On a concrete screed, a blade stands out from the plough and turns the heap of concrete inward. We need the piece that joins the two, 40 a year, so that a bent blade can be changed on site.

The plough is 4 mm steel. Its face is flat and upright for 76 mm above a bend, and turns away below it. The blade is 4 mm thick, stands 11 degrees off square to that face, and has two 9 mm holes for M8 bolts, 22 and 64 mm out from the face and 10 mm above the bend. Its tip is 257 mm out, where a jammed stone may push sideways with 100 N. Wet concrete scours everything here.

The blade wears and the plough stays, so the ear is welded to the plough and the blade bolted to the ear. It is a plain rectangle, 85 x 42 mm, laser-cut from 6 mm S355 and powder-coated.

The ear's lowest 6 mm hang below the bend, where the plough turns away from them, so only 36 mm of height count at the root: 100 N × 257 mm / 216 mm³ gives 119 MPa. The first bolt hole is stressed just as much, because only 33 mm of height is left there: 100 N × 235 mm / 198 mm³ = 119 MPa, even if the blade gives no help. S355 carries that with a factor of about three.

The inner hole lies 22 mm from the root, which keeps the nut clear of the weld, and the outer one 21 mm from the free end. The 11 degrees are set when the ear is welded on, so the piece stays flat and needs no bend.

The model, in OpenSCAD:

```openscad
// Deflector ear. x runs out from the plough's face, y runs up, and the plough's bend is at y = 470.

$fn = 96;

CLEAR_8 = 9;
END_T = 6;
DEFLECTOR_EAR = [0, 85, 464, 506];
DEFLECTOR_BOLTS = [[22, 480], [64, 480]];
eps = 0.01;

module panel(x0, x1, y0, y1, r = 0) {
    translate([x0, y0])
        offset(r = r)
            offset(delta = -r)
                square([x1 - x0, y1 - y0]);
}

// Round holes through the plate.
module holes(points, d) {
    for (p = points)
        translate([p[0], p[1], -eps])
            cylinder(d = d, h = END_T + 2 * eps);
}

difference() {
    linear_extrude(height = END_T)
        panel(DEFLECTOR_EAR[0], DEFLECTOR_EAR[1], DEFLECTOR_EAR[2], DEFLECTOR_EAR[3], 2);
    holes(DEFLECTOR_BOLTS, CLEAR_8);
}
```
